One ball screw drives both sides of a rack lift through this bar. Use the screw's axis as datum, with the bar across it.

The nut is bought. Its body is 50 mm in diameter and its flange 80 mm. Six M6 screws sit on a 65 mm circle, at 0 and ±45 degrees from the horizontal on each side. The flange bears on the bar's rear face. At ±105 mm, level with the axis, the front face pushes two sliding blocks, each 19.6 mm wide.

A lift takes 22 kN. If the drive runs onto a stop, its current limit allows 40 kN, shared by both ends. The bar travels 47 mm along the screw.

Two inductive sensors with 4 mm range must see its lower edge pass. They sit 26 mm to one side of the axis, with their faces 50 mm below it. Nothing may touch them. Below the ends, the blocks' carriages reach up to 33 mm under the axis. We need 1,000 bars a year.

The bar is a beam loaded in the middle and held at its ends, and the nut's bore takes metal from the worst place. At 40 kN each end carries 20 kN. The flange spreads the push, so the effective lever is about 84 mm and the moment 1.7 kN m.

I take S355 plate, plasma-cut with stock and milled to 30 mm. The middle is 96 mm high, so 46 mm remain beside the bore: 46 × 30² / 6 = 6,900 mm³, or 244 MPa against about 345 MPa of yield at this thickness. A normal lift gives 134 MPa.

The 96 mm also puts the lower edge 2 mm above the sensors, inside their range. Towards the ends the bending falls, so the bar tapers to 40 mm there and clears the carriages by over 9 mm. It is 238 mm long. Two 9 mm holes at each end, 20 mm apart, take M8 screws into the blocks. The six nut screws thread into the bar itself.

The model, in OpenSCAD:

```openscad
// Crossbar.

$fn = 96;
eps = 0.01;

link_y = 105;
bar_t = 30;
bar_holes = [[0, 10], [0, -10]];
nut_d = 50;
nut_holes = [for (a = [0, 180], b = [-45, 0, 45]) polar(32.5, a + b)];

bar_h = 96;
bar_end_h = 40;
bar_screws = around([[link_y, 0], [-link_y, 0]], bar_holes);
corner_r = 6;

function polar(r, angle) = [r * cos(angle), r * sin(angle)];

function around(places, pattern) = [for (p = places, q = pattern) p + q];

module holes(d, z0, z1, at = [[0, 0]]) {
    for (p = at)
        translate([p.x, p.y, z0 - eps])
            cylinder(d = d, h = z1 - z0 + 2 * eps);
}

module countersinks(d, z, at = [[0, 0]]) {
    for (p = at)
        translate([p.x, p.y, z - d / 4])
            cylinder(r1 = d / 4, r2 = d / 2 + eps, h = d / 4 + eps);
}

// Rounds outer and inner corners alike
module fillet(r) {
    offset(r = r) offset(delta = -r)
        offset(r = -r) offset(delta = r)
            children();
}

lower = [
    [45, -bar_h / 2],
    [link_y - 30, -bar_end_h / 2 - 4],
    [link_y + 14, -bar_end_h / 2]
];
half = concat(lower, [for (i = [2:-1:0]) [lower[i].x, -lower[i].y]]);

difference() {
    linear_extrude(bar_t)
        fillet(corner_r)
            polygon(concat(half, [for (p = half) -p]));
    holes(nut_d, 0, bar_t);
    countersinks(nut_d + 1, bar_t);
    holes(6, 0, bar_t, nut_holes);
    holes(9, 0, bar_t, bar_screws);
}
```
